At each end of a soft robot a contracting wire coil turns back on itself, and a yoke must carry the turn and spread its pull over soft rubber. Take as datum the point on the rubber seat midway between the two strands.

The strands are 0.62 mm thick, leave through the seat 4 mm apart and pull with 0.78 N together at peak. They are live and run hot. The seat is upright, 8 mm wide, and reaches 1.5 mm above and below the datum. It has a 1.5 mm hole for each strand and a 1 mm slit between them. Away from the seat there is 3.2 mm of room at the tail; at the nose the head leans in, and leaves 3.1 mm at the datum and 2.9 mm at its lower edge. The yoke goes in from below, no adhesive may touch the coil, and the coil must be replaceable with the yoke in place. Twenty are needed each year.

The coil is hot and live, so the yoke is an insulator, printed in a resin for 120 °C. It prints on the face that meets the seat, which keeps support marks out of the groove.

A wall 0.8 mm thick covers the whole seat, 8 by 3 mm. Holes and slit leave 17.5 mm² of rubber under it, so the peak pull presses with 0.045 MPa. Nothing else fastens the yoke; the stretched coil holds it there.

On the wall stands a half-round boss of 2.4 mm radius with a groove 0.9 mm wide. The groove's bottom is set so that the coil turns at a radius of 2 mm and runs straight into holes 4 mm apart. The coil then lies just below the rim. A lip of 0.6 mm under the groove keeps a slack coil from dropping out. The wall's two upper corners are chamfered by 0.3 mm, since they enter the pocket first. The whole yoke is 2.8 mm deep.

The model, in FreeCAD:

```python
"""Coil yoke. It bears on its seat at x = 0, and the coil turns in the groove round its boss."""

import FreeCAD as App
import Part
from FreeCAD import Vector

COIL_Y = 2
COIL_D = 0.62
SEAT_W = 8
SEAT_H = 3
SEAT_T = 0.8  # of the wall that bears on a seat
LEAD_IN = 0.3
YOKE_R = 2.4
YOKE_GROOVE = 0.9
YOKE_LIP = 0.6


def rod(path, diameter):
    """A round section along a path."""
    edge = path.OrderedEdges[0]
    start = path.OrderedVertexes[0].Point
    z_dir = edge.tangentAt(edge.FirstParameter)
    x_dir = Vector(0, 1, 0)
    section = Part.makeCircle(diameter / 2)
    section.Placement = App.Placement(
        start, App.Rotation(x_dir, z_dir.cross(x_dir), z_dir, "ZXY")
    )
    return path.makePipeShell([Part.Wire([section])], True, False)


def hairpin(radius, reach):
    """The half turn round a yoke, in its frame, with both ends drawn on to x = reach."""
    x = -SEAT_T / 2
    turn = [
        Part.LineSegment(Vector(reach, -radius, 0), Vector(x, -radius, 0)),
        Part.Arc(Vector(x, -radius, 0), Vector(x - radius, 0, 0), Vector(x, radius, 0)),
        Part.LineSegment(Vector(x, radius, 0), Vector(reach, radius, 0)),
    ]
    return Part.Wire([c.toShape() for c in turn])


groove = rod(hairpin(COIL_Y + (YOKE_GROOVE - COIL_D) / 2, SEAT_T), YOKE_GROOVE)

boss_h = (SEAT_H + YOKE_GROOVE) / 2 + YOKE_LIP
boss_base = Vector(-SEAT_T / 2, 0, SEAT_H / 2 - boss_h)
boss = Part.makeCylinder(YOKE_R, boss_h, boss_base, Vector(0, 0, 1), 180)
boss = boss.rotated(boss_base, Vector(0, 0, 1), 90)
seat = Part.makeBox(SEAT_T, SEAT_W, SEAT_H, Vector(-SEAT_T, -SEAT_W / 2, -SEAT_H / 2))
yoke = seat.fuse(boss).removeSplitter()

top_ends = [
    e
    for e in yoke.Edges
    if abs(e.CenterOfMass.z - SEAT_H / 2) < 1e-4
    and abs(abs(e.CenterOfMass.y) - SEAT_W / 2) < 1e-4
]
yoke = yoke.makeChamfer(LEAD_IN, top_ends)

result = yoke.cut(groove).removeSplitter()
Part.show(result)
```
